Design the cover of a bench feeder's platform scale. It rides on the weighed platform and must never touch the fixed base inside it.
- Datum: the middle of its top, x forward, 105 above the bench.
- It lies on a plate of 440 × 356, which carries the loads.
- Screws pass through: M8 at x = ±35, y = ±155; M5 at x = -105 and 125, y = ±74; M4 at x = -200 and -170, y = -75.
- Four screws with 13.4 mm heads are dropped through at x = 49 and 68, y = ±12.5. The drive's mounting plate, 290 × 175 with its middle at x = 10, then lies over them, unsealed; it slides 16 forward or back.
- The fixed base reaches x = ±217 and y = ±168. The cover sinks 0.6 mm and can shift 2.5 sideways.
- At the rear, a fixed shelf passes out at y = -4 to 94, 77 to 83 below the top. An amplifier at y = -72 to -8, from 17 below the top, is drawn out rearward.
- A flat spanner must reach stops 7 to 20 above the bench.
- Wiped down wet; 60 a year.

A folded tray turned upside down keeps water off the cell, once its four large holes are filled, and leaves no other open joint on top. It is 304 sheet of 1.9: the plate beneath carries the load, so the sheet only has to cover and keep its shape.

The outside is 465 × 370. That leaves more than 13 between the skirts and the base, far beyond the 2.5 of sideways shift. The skirts are 85 deep and end 20 above the bench, which hides the base but lets a spanner in.

The rear skirt has a notch open at the bottom, 178 wide and 73 high. It clears shelf and amplifier by 6 at the sides, and 12 of skirt remains above to tie the corners together.

Holes of 15 let the 13.4 heads through; the others are plain clearance holes. The mounting plate covers the four large holes but doesn't seal them, and water that creeps under it would reach the cell's screws. So each is filled flush with silicone once its screw is tight. It cures for a day before the plate goes on, or the plate would stick to it and no longer slide. Whoever changes the cell must pick the silicone out and fill the holes anew. The model shows the sheet as it is made, with the four holes open for the screws.

The blank is laser-cut. The side skirts are folded first, then the end skirts between them. The corners are welded and rounded like the bends, so a cloth doesn't catch and dirt finds no gap.

The model, in FreeCAD:

```python
"""Deck."""

import FreeCAD as App
import Part
from FreeCAD import Vector
import math

SHEET = 1.9
SEAM, RELIEF, LAP = 0.2, 0.5, 1.75  # gap at a welded corner, relief beside a bend, and how far a skirt runs past the start of its neighbour's bend, in thicknesses
CLEAR = {3: 3.4, 4: 4.5, 5: 5.5, 6: 6.6, 8: 9, 10: 11}
DECK_L = 465
DECK_W = 370
DECK_H = 85
CELL_HOLES = [(x, y) for x in (49, 68) for y in (-12.5, 12.5)]
CELL_ACCESS = 15  # holes in the deck over the cell's screws, under the mounting plate; filled with silicone once the screws are tight, and drawn open
HATCH_Y, HATCH_W, HATCH_H, HATCH_CORNER = 11, 178, 73, 4  # the rear skirt clears the shelf, and lets the amplifier out
LEVEL_AT = (-185, -75)
LEVEL_SCREW_X = 15
COLUMN_SCREWS = [(-35, 30), (35, 30)]
MOUNT_X = 10
MOUNT_SCREW_X = 115
MOUNT_SCREW_Y = 74
MOUNT_SCREWS = [(MOUNT_X + x * MOUNT_SCREW_X, y * MOUNT_SCREW_Y) for x in (-1, 1) for y in (-1, 1)]
COLUMN_HOLES = [(x, side * (DECK_W / 2 - y)) for side in (-1, 1) for x, y in COLUMN_SCREWS]
LEVEL_HOLES = [(LEVEL_AT[0] + side * LEVEL_SCREW_X, LEVEL_AT[1]) for side in (-1, 1)]
ORIGIN = Vector(0, 0, 0)
UP = Vector(0, 0, 1)


def quarter_arc(r, z, y=0):
    """A quarter circle about (0, y, z) in the XZ plane, from +x up to +z."""
    c = r * math.sqrt(0.5)
    return Part.Arc(Vector(r, y, z), Vector(c, y, z + c), Vector(0, y, z + r)).toShape()


def fold(width, t):
    """A square bend of inside radius t: it leaves a top face at the origin toward +x and turns down."""
    y = -width / 2
    profile = Part.Wire([
        quarter_arc(2 * t, -2 * t, y),
        Part.makeLine(Vector(0, y, 0), Vector(0, y, -t)),
        quarter_arc(t, -2 * t, y),
        Part.makeLine(Vector(t, y, -2 * t), Vector(2 * t, y, -2 * t)),
    ])
    return Part.Face(profile).extrude(Vector(0, width, 0))


def corner_waste(t, height):
    """What is taken off a folded box's corner to round it like the bends; the corner's axis is z, and it points to +x +y."""
    block = Part.makeBox(3 * t, 3 * t, height, Vector(0, 0, -height))
    lines = Part.makePolygon([ORIGIN, Vector(0, 0, -height), Vector(2 * t, 0, -height), Vector(2 * t, 0, -2 * t)])
    profile = Part.Wire(lines.Edges + [quarter_arc(2 * t, -2 * t)])
    return block.cut(Part.Face(profile).revolve(ORIGIN, UP, 90))


DECK_BEND = 2 * SHEET
DECK_SKIRTS = [(0, DECK_L, DECK_W - 2 * (DECK_BEND + RELIEF), DECK_W - 2 * (SHEET + SEAM)), (90, DECK_W, *2 * [DECK_L - 2 * (DECK_BEND - LAP * SHEET)])]  # turn, span, widths of bend and skirt
DECK_CORNERS = [(x * (DECK_L / 2 - DECK_BEND), y * (DECK_W / 2 - DECK_BEND), turn) for x, y, turn in ((1, 1, 0), (-1, 1, 90), (-1, -1, 180), (1, -1, 270))]
DECK_HOLES = [(CELL_HOLES, CELL_ACCESS), (COLUMN_HOLES, CLEAR[8]), (MOUNT_SCREWS, CLEAR[5]), (LEVEL_HOLES, CLEAR[4])]

top = Part.makeBox(DECK_L - 2 * DECK_BEND, DECK_W - 2 * DECK_BEND, SHEET,
                   Vector(DECK_BEND - DECK_L / 2, DECK_BEND - DECK_W / 2, -SHEET))
sides = []
for turn, span, root, skirt in DECK_SKIRTS:
    bend = fold(root, SHEET).translated(Vector(span / 2 - DECK_BEND, 0, 0))
    wall = Part.makeBox(SHEET, skirt, DECK_H - DECK_BEND, Vector(span / 2 - SHEET, -skirt / 2, -DECK_H))
    for angle in (turn, turn + 180):
        sides += [bend.rotated(ORIGIN, UP, angle), wall.rotated(ORIGIN, UP, angle)]
part = top.multiFuse(sides).removeSplitter()

# The side skirts lap the end skirts, and the corners are welded and rounded; their seams are drawn unfilled
for x, y, turn in DECK_CORNERS:
    part = part.cut(corner_waste(SHEET, DECK_H).rotated(ORIGIN, UP, turn).translated(Vector(x, y, 0)))

holes = [Part.makeCylinder(d / 2, 3 * SHEET, Vector(x, y, -2 * SHEET)) for places, d in DECK_HOLES for x, y in places]
part = part.cut(holes)

hatch = Part.makeBox(SHEET, HATCH_W, 2 * HATCH_H, Vector(-DECK_L / 2, HATCH_Y - HATCH_W / 2, -DECK_H - HATCH_H))
hatch = hatch.makeFillet(HATCH_CORNER, [e for e in hatch.Edges if abs(e.Length - SHEET) < 1e-6])
part = part.cut(hatch)

result = part.removeSplitter()
Part.show(result)
```
